- A robotic mower is picked up and carried by this piece at its tail, with one hand.
- Datum: the lawn under the rear axle's middle; y runs to the tail, z up.
- Chassis floor: flat at z 100, ending at y 115. It takes four 4.2 × 16 mm screws from below at (±72, 74.5) and (±85, 74.5).
- Battery hatch: fills z 56 to 86.5 under the floor, out to x ±107 and back to y 96. Two 8.6 mm chassis bosses run down to it at (±63, 89).
- Shell's tail: has a hand opening above, x ±71 up to z 114; the shell moves 5 mm fore and aft.
- Load: 7.3 kg, three times that in a jerk, so 215 N, pulling upward or straight back.
- Wet grass, hosing and sun; 30,000 a year.

The screws lie above the hatch, where only 13.5 mm is free. The end pads are therefore 12 mm thick, and the bar steps down behind the hatch to 30 mm depth. At the middle that leaves 37 mm for fingers between hatch and bar, and 18 mm higher up, beside the chassis floor.

A solid bar that thick would sink and cool slowly. I make it a trough of 2.6 mm walls, open upward, moulded in PP-GF30 in one straight pull.

The worst pull is straight back, across the narrow way of the section. Between the pads the moment is 215 × 156 / 4 = 8,400 N mm, and over about 390 mm³ at mid-span that is 22 MPa, well within the material. A cross rib ties the walls there. The trough would hold water, so each end has a drain slot. The screw heads sit in pockets with 3 mm of plastic above them.

The part in build123d (millimetres):

```python
"""Handle. A hollow bar across the tail, open on top, with a pad at each end."""

import math
from build123d import *

SIDES = (1, -1)
DRAFT = 1.0
RIB_DRAFT = 0.5
ROOT_R, TIGHT_R = 0.8, 0.6  # in the trough's corners; in the screws' pockets and at the cross rib's roots
CLEAR = 4.8
FLOOR_Z = 100
HANDLE_Z, HANDLE_W, HANDLE_PAD_Z = 70, 9, FLOOR_Z - 12
HANDLE = [(89, 104), (76, 125), (57, 138.5)]  # middle line of the bar
HANDLE_SCREWS = [(72, 74.5), (85, 74.5)]


def tan(degrees):
    return math.tan(math.radians(degrees))


def pairs(places):
    """Each place, and its mirror image."""
    return [(s * p[0], *p[1:]) for p in places for s in SIDES]


def oblong(w, l, r=0, at=(0, 0)):
    return [(at[0] + i * w / 2, at[1] + j * l / 2, r) for i, j in ((-1, -1), (1, -1), (1, 1), (-1, 1))]


def outline(corners, z=0, inset=0):
    """A sketch at height z: straight sides and round corners, drawn inset inside the corners given."""
    points = [Vector(c[0], c[1], z) for c in corners]
    ring = list(zip(points[-1:] + points, points, points[1:] + points[:1]))
    hand = math.copysign(1, sum(p.cross(q).Z for _, p, q in ring))
    turns = []
    for (before, p, after), corner in zip(ring, corners):
        a, b = (p - before).normalized(), (after - p).normalized()
        na, nb = Vector(-a.Y, a.X) * hand, Vector(-b.Y, b.X) * hand
        bend = math.atan2(a.cross(b).Z, a.dot(b)) * hand
        p = p + (na + nb) * (inset / (1 + na.dot(nb)))
        r = max(corner[2] - inset * math.copysign(1, bend), 0.3) if corner[2:] and corner[2] else 0
        leg = r * math.tan(abs(bend) / 2)
        turns.append((p - a * leg, p + (b - a).normalized() * r * (1 / math.cos(bend / 2) - 1), p + b * leg) if r else (p,))
    edges = []
    for turn, following in zip(turns, turns[1:] + turns[:1]):
        if len(turn) == 3:
            edges.append(Edge.make_three_point_arc(*turn))
        if (following[0] - turn[-1]).length > 1e-5:
            edges.append(Edge.make_line(turn[-1], following[0]))
    return Face(Wire(edges))


def drafted(corners, z0, z1, draft=DRAFT, inset=0):
    """The two sketches of a wall that narrows by its draft from z0 to z1."""
    return [outline(corners, z0, inset), outline(corners, z1, inset + abs(z1 - z0) * tan(draft))]


def prism(corners, z0, z1, draft=DRAFT, inset=0):
    return Solid.make_loft([f.outer_wire() for f in drafted(corners, z0, z1, draft, inset)], ruled=True)


def side_view(corners, x=0):
    """A sketch of corners (y, z, radius)."""
    return Plane.YZ.offset(x) * outline(corners)


def across(corners, half):
    """A side view drawn out to both sides."""
    return Solid.extrude(side_view(corners, -half), (2 * half, 0, 0))


def peg(d, z0, z1, at=(0, 0), draft=RIB_DRAFT):
    """A boss or a core pin: d across at z0, narrowing to z1."""
    base, h = Plane((at[0], at[1], z0), x_dir=(1, 0, 0), z_dir=(0, 0, z1 - z0)), abs(z1 - z0)
    return Solid.make_cone(d / 2, d / 2 - h * tan(draft), h, base) if draft else Solid.make_cylinder(d / 2, h, base)


def bore(d, z0, z1, at=(0, 0)):
    return peg(d, z0, z1, at, 0)


def rib(a, b, z0, z1, t, draft=RIB_DRAFT):
    """A straight wall from a to b, t thick at z0."""
    way = Vector(b[0] - a[0], b[1] - a[1])
    return Pos((a[0] + b[0]) / 2, (a[1] + b[1]) / 2) * Rot(0, 0, math.degrees(math.atan2(way.Y, way.X))) * prism(oblong(way.length, t), z0, z1, draft)


def level(part, z):
    """The edges that lie at height z."""
    return [e for e in part.edges() if abs(e.bounding_box().min.Z - z) < 1e-3 and e.bounding_box().size.Z < 1e-3]


def inside_corners(part, *heights, way=1):
    """The sharp inside edges of a piece (outside, with way -1): all, or those that lie at these heights."""
    sides, found = {}, []
    for face in part.faces():
        for edge in face.edges():
            sides.setdefault(edge, []).append((face, edge))
    for edge in [e for z in heights for e in level(part, z)] if heights else sides:
        if len(sides[edge]) == 2:
            (face, run), (other, _) = sides[edge]
            if face.normal_at(run @ 0.5).cross(other.normal_at(run @ 0.5)).dot(run % 0.5) * way < -0.5:
                found.append(edge)
    return found


def handle_step(inset=0):
    """What is cut from under the handle's pads; its rear face ends the bar."""
    y = HANDLE[0][1] + inset
    return across([(40, 40), (y + 3, 40), (y - 1, HANDLE_PAD_Z + inset, 3), (40, HANDLE_PAD_Z + inset)], 120)


def handle_drains():
    """A slot in each end of the hollow bar"""
    (x, y), floor = HANDLE[0], HANDLE_Z + 2.6
    side = [(y + 5, floor), (y + 5.5, FLOOR_Z), (y - 2.5, FLOOR_Z), (y, floor)]
    return [across(side, 100) & rib((s * (x - 1), y - 5), (s * (x - 1), y + 8), FLOOR_Z + 1, floor - 1, 3) for s in SIDES]


(x0, y0), (x1, y1), (x2, y2) = HANDLE
w = HANDLE_W / 2 + 0.8
outer = [(63, 67, 3), (x0 + 4, 67, 3), (x0 + w, y0 + 1.5, 12), (x1 + 0.75 * w, y1 + 0.7 * w, 40), (x2 + 2, y2 + w, 24)]
inner = [(x2 - 2, y2 - w, 14), (x1 - 0.75 * w, y1 - 0.7 * w, 30), (x0 - w, y0 - 2, 4), (71.5, 94, 4.5), (70.5, 84, 3), (63, 82, 3)]
plan = outer + [(-x, y, r) for x, y, r in outer[::-1] + inner[::-1]] + inner
def bar(inset):
    with BuildPart() as solid:
        levels = [(FLOOR_Z, 0), (HANDLE_Z + 2.4 + inset / 2, 0.8), (HANDLE_Z + 0.7 + inset * 0.8, 1.5), (HANDLE_Z + inset, 2.6)]
        loft([outline(plan, z, inset + lean) for z, lean in levels[:2 if inset else 4]], ruled=True)
        add(handle_step(inset), mode=Mode.SUBTRACT)
    return solid.part
with BuildPart() as handle:
    add(bar(0))
    add(bar(2.6) - prism(oblong(200, 30, 0, (0, 67)), FLOOR_Z + 1, HANDLE_Z, -DRAFT), mode=Mode.SUBTRACT)
    fillet([e for e in inside_corners(handle.part) if e.center().Z < FLOOR_Z - 1], ROOT_R)
    add(rib((0, y2 - 3.2), (0, y2 + 3.2), HANDLE_Z + 2, FLOOR_Z - 2, 2))
    add(handle_drains(), mode=Mode.SUBTRACT)
    add([prism(oblong(24.4, 9.6, 2, (s * 78, HANDLE_SCREWS[0][1])), HANDLE_PAD_Z - 1, FLOOR_Z - 3) for s in SIDES], mode=Mode.SUBTRACT)  # pockets for the screws
    fillet(inside_corners(handle.part, FLOOR_Z - 3) + [e for e in inside_corners(handle.part) if abs(e.center().X) < 2 and e.length > 20], TIGHT_R)
    add([bore(CLEAR, HANDLE_PAD_Z, FLOOR_Z + 1, p) for p in pairs(HANDLE_SCREWS)], mode=Mode.SUBTRACT)

result = handle.part
```
